A driverless forklift needs its forward safety scanner held level while the mast tilts round it, so the support has to come from the chassis. Heights are from the floor, and y is aft from the load axle, on the truck's centreline.

The chassis's steel front wall is at y = 256. The scanner's bracket wants a flat seat centred at y = 38, with four M5 threads on 124 mm across by 22 mm fore and aft. The scanning plane lies about 28 mm above that seat and must stay under 150 mm. Below, the mast's base plate swings up to 90 mm high. To the left, an encoder case begins 80 mm from the centreline.

The scanner weighs 0.7 kg, but allow for someone leaning on it with 200 N. 300 a year.

The seat has to fit between 90 mm, where the mast base passes, and 122 mm, above which the scanner would look too high. A flat plate, 10 mm thick, with its underside at 97 mm fits: it clears the base by 7 mm and puts the scanning plane at about 135 mm.

It is a plain cantilever, laser-cut from S235 and welded to the front wall. At 142 mm wide it holds the 124 mm screw pattern and passes the encoder by 9 mm. It ends 16 mm behind the axle, just past the seat.

Leaning on the seat with 200 N at 218 mm gives 44 N m. The section's modulus is 142 × 10² / 6 = 2,370 mm³, so the stress is 18 MPa, and the seat drops about 0.3 mm. Ribs would only take up the gap below. The M5 threads are tapped straight through the plate.

The part in build123d (millimetres):

```python
"""Scanner arm. Welded to the front wall, it reaches between the uprights and holds the front scanner level, its plane 135 over the floor, whatever the mast's tilt. The origin is on the floor under the load axle; y points forward here, so places aft of the axle are negative."""

import math
from build123d import *

SIDES = (-1, 1)
FLOOR_Z = 55
FLOOR_T = 25
SOLE_Z = FLOOR_Z + FLOOR_T
FRONT_Y = -255
FRONT_LEAN = 4
SCANNER_FOOT = 62
SCANNER_TOE = SCANNER_FOOT + 9
FRONT_SCANNER_Y, SCANNER_ARM_Z, SCANNER_ARM_T = -38, 97, 10  # on the chassis, over the mast base


def tan(angle):
    return math.tan(math.radians(angle))


def grid(w, h, u=0, v=0):
    """The corners of a rectangle about (u, v); two places if one side is 0."""
    return sorted({(u + a * w / 2, v + b * h / 2) for a in SIDES for b in SIDES})


def plan(z=0):
    return Plane.XY.offset(z)


def both(half):
    """A whole outline from its right half."""
    return [*half, *((-u, *rest) for u, *rest in reversed(half))]


def outline(plane, corners, inset=0):
    """A sketch through corners (u, v) or (u, v, radius)."""
    with BuildSketch() as sketch:
        with BuildLine():
            Polyline(*[c[:2] for c in corners], close=True)
        make_face()
        for u, v, radius in (c for c in corners if len(c) > 2):
            fillet(sketch.vertices().sort_by_distance((u, v, 0))[0], radius)
        if inset:
            offset(amount=-inset, kind=Kind.INTERSECTION)
    face = sketch.face()
    return plane * (face if face.normal_at().Z > 0 else -face)


def drill(plane, spots, d, depth=None):
    with Locations(*on(plane, spots)):
        Hole(d / 2, depth)


def on(plane, spots=((0, 0),), flip=False):
    return [plane.location * Pos(u, v) * Rot(180 * flip, 0, 0) for u, v in spots]


def front_at(z):
    return FRONT_Y - (z - SOLE_Z) * tan(FRONT_LEAN)


CORNER_SCREWS = grid(2 * SCANNER_FOOT, 22)

with BuildPart() as arm:
    extrude(outline(plan(SCANNER_ARM_Z), both([(SCANNER_TOE, front_at(SCANNER_ARM_Z)), (SCANNER_TOE, FRONT_SCANNER_Y + 22, 8)])), SCANNER_ARM_T)
    drill(plan(), [(x, y + FRONT_SCANNER_Y) for x, y in CORNER_SCREWS], 5)

result = arm.part
```
